This cover keeps spray, dust and sun off the electronics on a drone's hub plate, and carries a camera and a lamp in front, each with a 12 mm threaded body, and a status light behind whose lead's plug needs an 8 mm hole. From the plate's centre and upper face: the plate reaches 160 mm forward, 189 mm back and 111 mm sideways at its waist, with a foam strip on its edge that seals in a 1.5 mm gap; six brackets with M3 threads stand 112 mm to each side, 7 mm up, at 48 mm spacing; four arms leave on the diagonals, their axes 30 mm up, in soft collars 46.4 mm wide that reach down to the plate about 160 mm out. Leads inside rise to 75 mm, the cover must lift straight off, and 300 are needed a year.

At 300 a year a shell this size doesn't earn an injection mould. I vacuum form it from ASA, which stands sunlight, over one raised tool. Walls lean 3° so that it leaves the tool, and the wall is 1.5 mm.

The rim follows the plate 3 mm outside its edge; less the wall, that leaves the 1.5 mm which the foam wants. It measures about 272 × 355 mm, and the roof rises to 116 mm above the plate, clear of the leads. Steps and creases run along the roof, and a 5 mm radius joins it to the walls.

The arm slots are open at the bottom, so the canopy drops over fitted arms. They are 46 mm wide with round tops, 0.4 mm less than the soft collars, which therefore seal. The walls stand square to the arms there. Slots are routed after forming; six 3.4 mm screw holes, two of 12.3 mm in the nose and one of 8 mm in the tail are drilled in a jig.

CAD program (CadQuery, mm):

```python
"""Canopy. The plate's centre is x = y = 0 and its upper face z = 407 (FLOOR_Z); the nose looks toward -y."""

import math
import cadquery as cq

ARM_AZIMUTHS = (45, 135, 225, 315)  # rear right, rear left, front left, front right, as seen from in front
ARM_Z = 437
CLEAR = {3: 3.4, 4: 4.5, 5: 5.5}
FLOOR_Z = 407
BRACKET_YS = (-48, 0, 48)
BRACKET_SCREW_Z = 7
WAIST_X, NOSE_Y, TAIL_Y = 114, -163, 192
CANOPY_PLAN = [(63, NOSE_Y, 60), (141, -85, 12), (WAIST_X, -58, 14), (WAIST_X, 58, 14), (141, 85, 12), (34, TAIL_Y, 40)]
RIM_Z, CANOPY_DRAFT, CANOPY_WALL, CANOPY_EDGE_R = 404.5, 3, 1.5, 5
ROOF = [  # y, crown, ridge on it, step beside the band, crease x, crease z, step beside the crease, eaves
    (-175, 475, 0, 0, 84, 475, 0, 473),
    (-140, 494, 0, 1, 88, 488, 2, 476),
    (-100, 508, 0, 3, 92, 495, 4, 479),
    (-50, 518, 1, 5, 96, 497, 5, 479),
    (0, 520, 3, 7, 99, 495, 5, 476),
    (50, 514, 4, 7, 105, 489, 4, 473),
    (100, 501, 4, 7, 114, 478, 2, 471),
    (150, 487, 2, 4, 121, 471, 0, 466),
    (205, 471, 0, 0, 124, 461, 0, 457),
]
ROOF_HALF, BAND_X = 150, 53
COLLAR_R = 160
ARM_SLOT_W = 46
CAMERA_Z = 470
LAMP_Z = 434
FITTING_HOLE_D = 12.3
BEACON_LEAD_Z = 460
BEACON_LEAD_D = 8


def mirrored(half):
    """The right half of an outline, and its left half on the way back."""
    return [*half, *((-x, *rest) for x, *rest in reversed(half) if x)]


def polar(r, angle, z=0):
    return cq.Vector(r * math.cos(math.radians(angle)), r * math.sin(math.radians(angle)), z)


def outline(corners, z):
    """A polygon of (x, y, corner radius) at height z."""
    face = cq.Face.makeFromWires(cq.Wire.makePolygon([cq.Vector(x, y, z) for x, y, _ in corners], close=True))
    for x, y, radius in corners:
        corner = min(face.Vertices(), key=lambda v: (v.Center() - cq.Vector(x, y, z)).Length)
        face = face.fillet2D(radius, [corner])
    return face.outerWire()


def hole(at, way, d, depth):
    """The cutter of a hole that starts at a place and runs along way."""
    return cq.Workplane(cq.Plane(origin=at, normal=way)).circle(d / 2).extrude(depth)


def canopy_skin(z, inside=0):
    """How far the canopy's wall lies inside its rim at height z."""
    return (z - RIM_Z) * math.tan(math.radians(CANOPY_DRAFT)) + inside


BRACKET_X = WAIST_X - canopy_skin(FLOOR_Z + BRACKET_SCREW_Z, CANOPY_WALL)


def roof_section(n, inside):
    (y, crown, ridge, step, crease_x, crease_z, drop, eaves), before, after = ROOF[n], ROOF[max(n - 1, 0)], ROOF[min(n + 1, len(ROOF) - 1)]
    depth = inside * math.hypot(1, (after[1] - before[1]) / (after[0] - before[0]))
    foot, ledge = crown - 5 - step, crease_z - drop - 2
    half = [  # place along the curve, x, z
        (150, ROOF_HALF, eaves - 3),
        (129, (ROOF_HALF + crease_x + 8) / 2, (eaves - 3 + ledge) / 2),
        (108, crease_x + 8, ledge),
        (104, crease_x + 4, (crease_z + ledge) / 2),
        (100, crease_x, crease_z),
        (79, (crease_x + BAND_X + 5) / 2, (crease_z + foot) / 2),
        (58, BAND_X + 5, foot),
        (53, BAND_X, foot + 1 + step / 2),
        (48, BAND_X - 5, crown - 3),
        (28, BAND_X / 2, crown - 1),
        (10, 10, crown),
        (0, 0, crown + ridge),
    ]
    points = [cq.Vector(x, y, z) for x, z in mirrored([p[1:] for p in half])]
    spacing = [float(-p[0]) for p in mirrored(half)]
    top = cq.Edge.makeSpline(points, parameters=spacing)
    if inside:
        tangents = [top.tangentAt(t, mode="parameter") for t in spacing]
        points = [at + tangent.cross(cq.Vector(0, depth, 0)) for at, tangent in zip(points, tangents)]
        top = cq.Edge.makeSpline(points, parameters=spacing)
    corners = [
        top.endPoint(),
        cq.Vector(-ROOF_HALF, y, RIM_Z - 40),
        cq.Vector(ROOF_HALF, y, RIM_Z - 40),
        top.startPoint(),
    ]
    return cq.Wire.assembleEdges([top, *(cq.Edge.makeLine(a, b) for a, b in zip(corners, corners[1:]))])


def canopy_body(inside=0, below=0):
    """The solid under the canopy's outer face, or under a face that far inside it, from below the rim."""
    z = RIM_Z - below
    plan = cq.Workplane("XY", origin=(0, 0, z)).add(outline(mirrored(CANOPY_PLAN), z)).toPending()
    if inside:
        plan = plan.offset2D(-canopy_skin(z, inside))
    under_roof = cq.Solid.makeLoft([roof_section(n, inside) for n in range(len(ROOF))])
    body = plan.extrude(140 + below, taper=CANOPY_DRAFT).intersect(cq.Workplane(obj=under_roof))
    roof = max(body.faces("%BSPLINE").vals(), key=lambda f: f.Area())
    return body.newObject(roof.Edges()).fillet(CANOPY_EDGE_R - inside)


CANOPY_SCREWS = [(side * (BRACKET_X + CANOPY_WALL), y, FLOOR_Z + BRACKET_SCREW_Z) for side in (1, -1) for y in BRACKET_YS]

skin, room = canopy_body(), canopy_body(CANOPY_WALL, 2)
canopy = skin.cut(room)

for a in ARM_AZIMUTHS:
    slot = (
        cq.Workplane(cq.Plane(polar(COLLAR_R - 15, a, ARM_Z), polar(1, a + 90), polar(1, a)))
        .center(0, RIM_Z - ARM_Z)
        .slot2D(2 * (ARM_Z - RIM_Z) + ARM_SLOT_W, ARM_SLOT_W, 90)
        .extrude(25)
    )
    canopy = canopy.cut(slot)

for x, y, z in CANOPY_SCREWS:
    side = math.copysign(1, x)
    canopy = canopy.cut(hole((x + side, y, z), (-side, 0, 0), CLEAR[3], 5))

draft = math.radians(CANOPY_DRAFT)
out = cq.Vector(0, -math.cos(draft), math.sin(draft))  # square to the canopy's front wall
for z in (CAMERA_Z, LAMP_Z):
    canopy = canopy.cut(hole(cq.Vector(0, NOSE_Y + canopy_skin(z), z) + out, out * -1, FITTING_HOLE_D, 5))

canopy = canopy.cut(hole((0, TAIL_Y, BEACON_LEAD_Z), (0, -1, 0), BEACON_LEAD_D, 6))

result = canopy
```
